Four detachable arms, 800 a year, carry the outer suction cups of a vacuum lifter. Measured from the arm's inner end, which butts against a 50 mm square socket, 12 mm cross pins at 113 and 455 mm each hold a cup's saddle, whose two cheeks straddle the arm, 50.2 mm apart at their feet and at least 50.8 mm apart beside its flat sides, and reach 80 mm either way from the pin, while a 28 mm spring under each pin presses up on the arm. A 40 mm square spigot fills the first 95 mm inside, lies on the floor of the arm and must be fixed there for good; each cup pulls down with about 1 kN, or just as hard across the arm, 70 mm below its middle, when the load hangs upright. All this is outdoors in the wet.

The saddles' cheeks and the spigot leave a clear choice: 50 x 50 x 4 tube. It fits between the cheeks even if it is rolled 0.5 mm wide and coated 0.1 mm thick on each side, 50.7 mm in all, gives the springs a flat underside, and its 42 mm bore takes the 40 mm spigot. The tube's weld seam must lie on top, where 2 mm stay free for the bead inside.

In S355 the tube itself is lightly loaded. Just beyond the spigot, two cups give 1 kN x (18 + 360) mm = 0.38 kN m, or 39 MPa on 9.8 cm³. With the load upright the arm bends sideways, and at the inner pin's hole 1 kN x 342 mm = 0.34 kN m makes 44 MPa on the 7.7 cm³ that are left; the twist adds 8 MPa of shear.

The tube is sawn square at 532 mm, 77 mm past the outer pin, so that a 3 mm end plug finishes level with the saddle's cheeks. The pin holes are 12.5 mm, drilled through both walls in a jig.

Two 14 mm holes in the underside, 20 and 75 mm from the inner end, take plug welds. They are below because the spigot lies on that wall, and they end 17 mm short of the first spring.

Alone, these two welds would not be enough. Nothing bears on the spigot's top, so the cups' 1 kN x (113 + 455) mm = 0.57 kN m would pull the arm's floor off the spigot, with about 7.1 kN at the outer weld. That would bend the 4 mm floor to some 0.7 x 7100 N / (4 mm)² = 310 MPa, and twice the load, which a lifter must bear without lasting bend, would go far past the 355 MPa of S355. So the arm has four more 14 mm holes, at 20 and 75 mm and mid-height in both side walls, plug-welded across the 1 mm gap on each side of the spigot and ground flush for the cheeks. There the welds work in shear, with at most 4.8 kN or 31 MPa on each while the load lies flat. With the load upright the two welds in the floor take the shear: 1 kN x (65.5 + 407.5) mm = 0.47 kN m about their middle, over the 55 mm between them, and 1 kN each of direct pull make at most 9.6 kN or 62 MPa, while the side welds hold the twist with 1.2 kN each. Twice that is 125 MPa, and S355 yields in shear at about 205 MPa. The arm is powder coated after welding.

The part in CadQuery (millimetres):

```python
"""Arm."""

import cadquery as cq

TUBE = 50
TUBE_R = 6
TUBE_WALL = 4
ARM_END = 1127
SOCKET_END = 595
PIN_HOLE = 12.5
PLUG_WELD = 14
PLUG_WELDS = (20, 75)
CUP_FIRST = 366
CUP_PITCH = 342
CUP_RADII = [CUP_FIRST + k * CUP_PITCH for k in range(3)]


def box_tube(w, h, wall, r, start, end):
    """A hollow section along X."""
    section = cq.Workplane("YZ").workplane(offset=start)
    outer = section.rect(w, h).extrude(end - start).edges("|X").fillet(r)
    inner = section.rect(w - 2 * wall, h - 2 * wall).extrude(end - start).edges("|X").fillet(r - wall)
    return outer.cut(inner)


pin_holes = (
    cq.Workplane("XZ")
    .pushPoints([(r - SOCKET_END, 0) for r in CUP_RADII[1:]])
    .circle(PIN_HOLE / 2)
    .extrude(TUBE, both=True)
)

bottom_welds = (
    cq.Workplane("XY", origin=(0, 0, -TUBE / 2))
    .pushPoints([(x, 0) for x in PLUG_WELDS])
    .circle(PLUG_WELD / 2)
    .extrude(TUBE_WALL + 1)
)

# through both side walls: these welds are ground flush
side_welds = (
    cq.Workplane("XZ")
    .pushPoints([(x, 0) for x in PLUG_WELDS])
    .circle(PLUG_WELD / 2)
    .extrude(TUBE, both=True)
)

arm = (
    box_tube(TUBE, TUBE, TUBE_WALL, TUBE_R, 0, ARM_END - SOCKET_END)
    .cut(pin_holes)
    .cut(bottom_welds)
    .cut(side_welds)
)

result = arm
```
